Under the dome of a camera drone, the flight controller (53 × 38 mm, 45 g), a receiver (30 × 18 mm, 8 g) and a telemetry radio (40 × 18 mm, 14 g) need a common floor above the power board. Taking the dome's axis as origin and x along the controller's length, the controller sits in the middle and the radios at y = +32 and −32 mm, all held by tape; four M3 standoffs, 5.5 mm across flats, rise at radius 46 mm at 30°, 90°, 210° and 270°, and one 13-wire lead comes up from the board to the controller's end at −x. The dome leaves a radius of 75 mm at this height, the rotors shake the floor in flight, and 100 are made a year.

Only 67 g rests on this floor, so low mass matters more than strength. I rout it from 2 mm phenolic laminate, which weighs about half as much as aluminium of the same thickness and needs no coating.

A 104 mm disc reaches 6 mm beyond the standoffs' centres and stays 23 mm inside the dome. It has no raised features, because tape holds all three units and needs a clean, flat face. Four 3.2 mm holes take the standoff screws.

The lead needs a way up that doesn't cross the radios. Two slots, 28 × 12 mm, lie 38 mm from the centre beyond the controller's ends. The lead uses one; with the other, the deck can also go on its standoffs turned by half a turn. They start 5.5 mm past its case and leave 8 mm of laminate to the rim at their middle. A plug can pass through them, so a harness can be made up before it is fitted.

The part in CadQuery (millimetres):

```python
"""Avionics deck. The brief's x, along the controller's length, points to HEADING here: 240 degrees from the program's x."""

import math
import cadquery as cq

PLATE = 2
M3_HOLE = 3.2
HEADING = 240
POST_R = 46
POSTS = (90, 150, 270, 330)
DECK_D = 104


def polar(angle, r):
    a = math.radians(angle)
    return r * math.cos(a), r * math.sin(a)


deck = (
    cq.Workplane("XY")
    .circle(DECK_D / 2)
    .pushPoints([polar(a, POST_R) for a in POSTS])
    .circle(M3_HOLE / 2)
    .pushPoints([polar(a, 38) for a in (HEADING, HEADING + 180)])
    .slot2D(28, 12, HEADING + 90)
    .extrude(PLATE)
)

result = deck
```
